- Job: one of four soft links that hang a camera gimbal under a drone and keep propeller shake away from it.
- Neighbours: two parallel plates, 1.5 mm thick above and 1.6 mm below, their facing sides 6.2 mm apart. Each has a round 6 mm hole, and the two holes are in line.
- Room: 10 mm diameter between the plates; 2.5 mm of height beyond each plate.
- Load: 179 g hangs on the four together. In a hard landing the worst-placed one is pulled with about 7 N.
- Shake: 100 Hz and above; no more than a tenth may pass.
- Users unhook and refit it by hand.
- Outdoors, dry, -10 to 40 °C.
- 6,000 a year.

Each damper carries about 45 g. To pass under a tenth at 100 Hz, the bounce must lie well below 30 Hz. A stiffness near 0.56 N/mm gives √(560/0.045)/2π = 18 Hz.

A solid plug this short would be far too stiff, so the barrel is a hollow shell: 9.4 mm across, 6.2 mm high and 0.7 mm thick, in silicone of 40 Shore A. Its rounded ends let the wall roll as it moves.

The 6 mm necks fill the plate holes. Outside them, flanges 8.8 mm across and 1.7 mm thick overlap the plate by 1.4 mm all round. They fold to pass the hole, yet should resist 7 N; pull-out is to be tested.

It is compression moulded in a mould split along the axis. A 3.4 mm bore runs right through for the core pin. The core is 8 mm wide inside the barrel, so the bore stretches 2.4 times when the part is stripped off, which soft silicone allows.

The model, in OpenSCAD:

```openscad
// Damper, drawn upside down: z = 0 is its top end in use, and z runs down through the upper plate (AIRFRAME_T) to the lower one (BOARD_T).

$fn = 96;
EPS = 0.01;

DAMPER_D = 9.4;
DAMPER_FLANGE_D = 8.8;
DAMPER_NECK_D = 6;
DAMPER_BORE = 3.4;
DAMPER_FLANGE = 1.7;
DAMPER_GAP = 6.2;
DAMPER_WALL = 0.7;  // the barrel is a thin shell
DAMPER_ROUND = 1.2;
FLANGE_ROUND = 0.9;
AIRFRAME_T = 1.5;
BOARD_T = 1.6;
BOARD_Z = DAMPER_FLANGE + AIRFRAME_T + DAMPER_GAP;  // the lower plate's face against the barrel
BOARD_TOP = BOARD_Z + BOARD_T;
DAMPER_H = BOARD_TOP + DAMPER_FLANGE;

// Profiles: x is the radius, y the height.

module damper_hollow() {
    r = DAMPER_ROUND - DAMPER_WALL;
    // rounds the corners where the bore meets the cavity
    offset(r = -r) offset(delta = r) {
        translate([0, BOARD_Z - DAMPER_GAP / 2])
            offset(r = r) offset(delta = -r)
                square([DAMPER_D - 2 * DAMPER_WALL, DAMPER_GAP - 2 * DAMPER_WALL], center = true);
        translate([-DAMPER_BORE / 2, -EPS])
            square([DAMPER_BORE, DAMPER_H + 2 * EPS]);
    }
}

// flange with its outer end, at y = 0, rounded
module damper_flange() {
    intersection() {
        square([DAMPER_FLANGE_D / 2, DAMPER_FLANGE]);
        translate([-DAMPER_FLANGE_D / 2, 0])
            offset(r = FLANGE_ROUND) offset(delta = -FLANGE_ROUND)
                square([DAMPER_FLANGE_D, DAMPER_FLANGE + 2 * FLANGE_ROUND]);
    }
}

module damper_barrel() {
    hull() {
        square([DAMPER_D / 2 - DAMPER_ROUND, DAMPER_GAP]);
        for (y = [DAMPER_ROUND, DAMPER_GAP - DAMPER_ROUND])
            translate([DAMPER_D / 2 - DAMPER_ROUND, y])
                circle(DAMPER_ROUND);
    }
}

module damper_body() {
    square([DAMPER_NECK_D / 2, DAMPER_H]);
    damper_flange();
    translate([0, DAMPER_H])
        mirror([0, 1])
            damper_flange();
    translate([0, BOARD_Z - DAMPER_GAP])
        damper_barrel();
}

rotate_extrude()
    difference() {
        damper_body();
        damper_hollow();
    }
```
